Each folding leg of our robot hangs on two heads, one at the front and one at the rear. One design should fit all four places, so 8,000 a year.

Datum: the pivot axis at the head's middle plane; the leg points down.

- Pivot: a bush, 18 mm outside and 15 long.
- Leg: a 24 mm tube, held by a 5 mm cross pin 60 mm below the pivot.
- Stop: a fixed 8 mm pin, level with the pivot and 30 mm inboard, must end the swing at -0.5° and 35°. Folded (0°), the leg leans out by 2.6°.
- Lock: a level 6 mm pin, 50 long, crosses the pivot axis 14.5 mm from the middle plane, and moves out to 20.5 to release. It must hold the leg closely when folded, and leave it free from 30° to the stop.

Load at the stop: 31 N m a head. Outdoors.

Stops, notches and a tube sleeve on one piece would take long milling, and 8,000 a year pays for a die. So it is die-cast in A380, and only the bores are finished by machine.

Symmetry about the middle plane, with lock notches on both faces, lets one casting fit all four places.

The body is a disc 50 mm across and 34 wide, hollowed on both sides to a 16 mm hub for the bush. Its face lies at 17 mm, so the lock pin sinks in all but 0.5 mm, and comes free by 0.5 mm at 20.5. The folded notch fits the pin closely; two overlapping notches at 30 and 36° make the wide one.

Two lugs, 5.8 mm thick, meet the stop pin. 31 N m at 30 mm is 1,030 N, which bends a lug at its root with about 45 MPa. The sleeve holds the tube down to 114 mm with walls of 4.4 mm.

CAD program (CadQuery, mm):

```python
"""Leg head."""

import math
import cadquery as cq

LEG_L = 293
LEG_Y = 55
LEG_LEAN = 2.6
LEG_RANGE = (-0.5, 35)
LEG_FLOAT = 30
LEG_D = 24
LEG_TOP = 24.5
LEG_PINS = (60, LEG_L - 38)
HEAD_D, HEAD_W, HUB_W, SLEEVE_D, SLEEVE_L, SLEEVE_SEAM = 50, 34, 16, 33, 114, 84
CRANK = 30
LINK_PIN = 8
LOCK_PIN = 6
LOCK_Y = -40.5


def polar(radius, angle):
    return radius * math.cos(math.radians(angle)), radius * math.sin(math.radians(angle))


def turned(*profile):
    """A solid of revolution about z from corners (radius, z)."""
    return cq.Workplane("XZ").polyline(profile).close().revolve(360, (0, 0, 0), (0, 1, 0))


GATE_PAD = ((-5.5, 5.5), (-1.3, 1.3))  # the flat where a die casting's gate is trimmed


def leg_head_casting():
    """The pivot is z, the leg runs along -y, and x points outward."""
    half, rim = HEAD_W / 2, HEAD_D / 2
    dowel = (180 - LEG_LEAN - LEG_RANGE[1] + 0.3, 180 - LEG_LEAN - LEG_RANGE[0] - 0.3)
    middle = sum(dowel) / 2

    head = turned((0, -half), (rim - 0.5, -half), (rim, 0), (rim - 0.5, half), (0, half))
    (y0, y1), (z0, z1) = GATE_PAD
    head = head.union(cq.Workplane("XY").box(rim + 0.1, y1 - y0, z1 - z0, centered=(False, True, True)))

    # sleeve
    r = SLEEVE_D / 2
    sleeve = (
        cq.Workplane("XY")
        .polyline([(0, -15), (0, -SLEEVE_L), (r - 0.8, -SLEEVE_L), (r, 0.8 - SLEEVE_L), (r, -SLEEVE_SEAM - 0.6), (r - 0.5, -SLEEVE_SEAM), (r, 0.6 - SLEEVE_SEAM), (r, -15)])
        .close()
        .revolve(360, (0, 0, 0), (0, 1, 0))
    )
    head = head.union(sleeve)

    # two lugs meet the stop pin at the ends of the swing
    lugs = (
        cq.Workplane("XY")
        .lineTo(*polar(CRANK + 2, dowel[0] - 24))
        .threePointArc(polar(CRANK + 2, middle), polar(CRANK + 2, dowel[1] + 24))
        .close()
        .extrude(2.9, both=True)
    )
    w = (LINK_PIN + 0.4) / 2
    tips = []
    for angle, side in ((dowel[0], -90), (dowel[1], 90)):
        (x, y), (dx, dy) = polar(CRANK, angle), polar(w, angle + side)
        tips.append((x + dx, y + dy))
    slot = (
        cq.Workplane("XY")
        .moveTo(*polar(CRANK - w, dowel[0]))
        .threePointArc(polar(CRANK - w, middle), polar(CRANK - w, dowel[1]))
        .threePointArc(tips[1], polar(CRANK + w, dowel[1]))
        .threePointArc(polar(CRANK + w, middle), polar(CRANK + w, dowel[0]))
        .threePointArc(tips[0], polar(CRANK - w, dowel[0]))
        .close()
        .extrude(4, both=True)
    )
    head = head.union(lugs.cut(slot))

    hole = 9
    floor = LEG_Y + LOCK_Y - LOCK_PIN / 2 - 0.5
    for s in (-1, 1):
        head = head.cut(turned((0, 0), (hole, 0), (hole, s * HUB_W / 2), (12.5, s * HUB_W / 2), (12.8, s * 2.2), (rim - 4.8, s * 2.2), (rim - 4.1, s * (half + 1)), (0, s * (half + 1))))
        for swing in (0, LEG_FLOAT, LEG_RANGE[1] + 1):  # notches for the lock pin: one folded, and two that make a wide one, spread
            angle = LEG_LEAN + swing
            plane = cq.Plane((0, 0, 0), xDir=(*polar(1, 90 - angle), 0), normal=(*polar(1, -angle), 0))
            flank = [(LOCK_PIN / 2 + w, s * z) for w, z in ((0, floor), (0.25, half - 0.8), (2.05, half + 1))]
            notch = cq.Workplane(plane).polyline(flank + [(-x, z) for x, z in flank[::-1]]).close().extrude(rim + 2, both=True)
            head = head.cut(notch)

    bore = cq.Workplane("XZ", origin=(0, -LEG_TOP, 0)).circle((LEG_D + 0.1) / 2).extrude(SLEEVE_L - LEG_TOP)
    lead_in = cq.Solid.makeCone((LEG_D + 2) / 2, (LEG_D - 2) / 2, 2, cq.Vector(0, -SLEEVE_L, 0), cq.Vector(0, 1, 0))
    return head.cut(bore).cut(cq.Workplane(obj=lead_in))


pin_hole = cq.Workplane("XY").center(0, -LEG_PINS[0]).circle(2.5).extrude(HEAD_W / 2, both=True)

result = leg_head_casting().cut(pin_hole)
```
